This part closes a tracked robot's welded hull below, in front and behind. Measure x from the hull's front, z from the ground, y from the centreline.
- Side plates: 468 mm apart, x 0 to 1,190; their lower edges will follow this part. Top plate: z 292 to 310, x 5 to 1,153.
- Keep 100 mm clear of the ground and ride up on rubble at both ends.
- A hatch cover, 540 × 436, centred at x 693, drops out downward. Its frame, 554 × 450, is welded on above.
- Rear face: M16 towing eyes at y ±168, z 230, 2.25 kN each; 22 mm stop button at y 0, z 240; isolator, 40 mm neck and 72 high, at y −66, z 228; charging socket, 40 mm neck, at y 78, z 228.
- Two fuse holders, 25 mm necks, y ±25, reached from outside below these.
- Carries a 45 kg battery at x 227. Mud and water. 200 a year.

One 5 mm sheet of S235, laser-cut with all its openings and bent five times, makes floor, nose and tail without a weld across them.

The floor lies at z 115. The nose slopes up to z 200 and the tail to z 180, so rubble is pushed under instead of being met by an upright wall. Above the tail's slope the rear face is flat from about z 185 to 270, which takes the isolator's 192 to 264. The slope itself carries the two fuse holders, where a hand reaches them from outside. But their caps stand 16 mm proud there, in the way of the rubble that the robot backs onto, and a broken one lets water in and can stop the robot. So three ribs of S235, 6 mm thick, 25 high and 70 long, are welded along the slope beside the holders, at y 0 and ±50. They stand 9 mm higher than the caps, and the 44 mm between them leaves room for fingers above and below each cap. Only a sharp corner or a small stone can still reach one: under about 60 mm from behind, and under about 115 mm from below, where the ribs end only 4 mm lower than the caps. The ribs' lower ends are cut level, 10 mm above the floor's underside: square ones would hang 8 mm below it and catch rubble on the way forward. Their rounded upper corners stand 9 mm behind the rear face, and there rubble rides up to z 157 instead of 180. A last 45 degree bend leads the sheet in to the top plate.

The hatch opening is 544 × 440. That leaves 2 mm round the cover, and the frame overlaps the floor by 5 mm on every side for its weld. All bends have a 6 mm inside radius.

CAD program (FreeCAD, mm):

```python
"""Belly. x = 0 lies 465 mm behind the hull's front; y and z are the brief's."""

import math
import FreeCAD as App
import Part
from FreeCAD import Vector

SIDES = (-1, 1)
HULL_HALF, HULL_WALL, BELLY_T, BELLY_R = 240, 6, 5, 6
HULL_IN = HULL_HALF - HULL_WALL
NOSE_X = -465
TAIL_X = 725
BELLY_Z = 115
HULL_TOP = 310
FLOOR_Z = BELLY_Z + BELLY_T
BELLY = [(NOSE_X, HULL_TOP), (NOSE_X, 200), (-410, BELLY_Z), (660, BELLY_Z), (TAIL_X, 180), (TAIL_X, 275), (692, 308)]
LID_LAP = 26
HATCHES = {"front": (-414, -62, 206, 8), "rear": (132, 604, 204, 8), "belly": (-16, 472, 192, 6)}  # from, to, half width, screws
EYE_AT, ISOLATOR_AT, STOP_AT, SOCKET_AT = (168, 230), (-66, 228), (0, 240), (78, 228)  # y and z on the tail plate
FUSE_Y = {"Converter fuse": -25, "Charge fuse": 25}  # sealed holders in the slope under the tail plate, changed from outside
RIB_T, RIB_H, RIB_HALF, RIB_Y = 6, 25, 35, (-50, 0, 50)  # ribs welded on beside the holders, whose caps stand 16 proud
AFT = Vector(1, 0, 0)
HOME = App.Placement()


def outline(points):
    """A face through corners (x, y) or (x, y, radius)."""
    corners, runs = [Vector(p[0], p[1], 0) for p in points], []
    for k, (p, point) in enumerate(zip(corners, points)):
        size = point[2] if len(point) > 2 else 0
        a = (corners[k - 1] - p).normalize()
        b = (corners[(k + 1) % len(corners)] - p).normalize()
        half = a.getAngle(b) / 2
        back = size / math.tan(half)
        runs.append((p + a * back, p + (a + b).normalize() * (size / math.sin(half) - size), p + b * back))
    edges = []
    for (start, middle, end), following in zip(runs, runs[1:] + runs[:1]):
        if (start - end).Length > 1e-6:
            edges.append(Part.Arc(start, middle, end).toShape())
        if (end - following[0]).Length > 1e-6:
            edges.append(Part.LineSegment(end, following[0]).toShape())
    return Part.Face(Part.Wire(edges))


def oblong(x0, x1, y0, y1, r=0):
    return outline([(x0, y0, r), (x1, y0, r), (x1, y1, r), (x0, y1, r)])


def plate(face, z0, z1, at=HOME):
    solid = face.translated(Vector(0, 0, z0)).extrude(Vector(0, 0, z1 - z0))
    return solid.transformed(at.toMatrix())


def hole(d, depth, place, outward):
    return Part.makeCylinder(d / 2, depth, place, outward * -1)


def bent_strip(profile, y0, y1, t, r):
    """Sheet from y0 to y1 whose outer face follows a profile in x and z, with the inside on its left."""
    points = [Vector(x, z, 0) for x, z in profile]
    inward = [Vector(a.y - b.y, b.x - a.x, 0).normalize() for a, b in zip(points, points[1:])]
    inner = [p + (m + n) * (t / (1 + m.dot(n))) for p, m, n in zip(points, inward[:1] + inward, inward + inward[-1:])]
    bends = len(points) - 2
    outer_r = [0] + [r + t] * bends + [0]
    inner_r = [0] + [r] * bends + [0]
    section = [(p.x, p.y, size) for p, size in zip(points, outer_r)]
    section += [(p.x, p.y, size) for p, size in zip(reversed(inner), inner_r)]
    upright = App.Placement(Vector(0, 0, 0), App.Rotation(Vector(1, 0, 0), 90))
    return plate(outline(section), -y1, -y0, upright)


def on_tail(y, z, x=TAIL_X):
    return Vector(x, y, z)


def under_tail(y):
    (x0, z0), (x1, z1) = BELLY[3:5]
    return Vector((x0 + x1) / 2 + 2, y, (z0 + z1) / 2 + 2)


def hatch_outline(hatch, lap=0):
    x0, x1, half, _ = HATCHES[hatch]
    return oblong(x0 - lap, x1 + lap, -half - lap, half + lap, 10 if lap else 5)


PORT = Vector(0, 1, 0)
(x0, z0), (x1, z1) = BELLY[3:5]
SLOPE_UP = Vector(x1 - x0, 0, z1 - z0).normalize()
SLOPE_OUT = Vector(z1 - z0, 0, x0 - x1).normalize()

belly = bent_strip(BELLY, -HULL_IN, HULL_IN, BELLY_T, BELLY_R)
cuts = [plate(hatch_outline("belly", LID_LAP + 2), BELLY_Z, FLOOR_Z)]
cuts += [hole(16.5, BELLY_T, on_tail(s * EYE_AT[0], EYE_AT[1]), AFT) for s in SIDES]
cuts.append(hole(22.3, BELLY_T, on_tail(*STOP_AT), AFT))  # 22 mm panel device, IEC 60947-5-1
cuts += [hole(40.5, BELLY_T, on_tail(*at), AFT) for at in (ISOLATOR_AT, SOCKET_AT)]
cuts += [hole(25.5, BELLY_T, under_tail(y), SLOPE_OUT) for y in FUSE_Y.values()]
belly = belly.cut(cuts)

rib = [(-RIB_HALF, 0), (RIB_HALF, 0), (RIB_HALF, RIB_H, 8), (RIB_H - RIB_HALF, RIB_H)]  # up the slope and out from it; the lower end is level
rib_turn = App.Rotation(SLOPE_UP, SLOPE_OUT, PORT, "ZXY")
ribs = [plate(outline(rib), -RIB_T / 2, RIB_T / 2, App.Placement(under_tail(y), rib_turn)) for y in RIB_Y]

result = belly.fuse(ribs).removeSplitter()
Part.show(result)
```
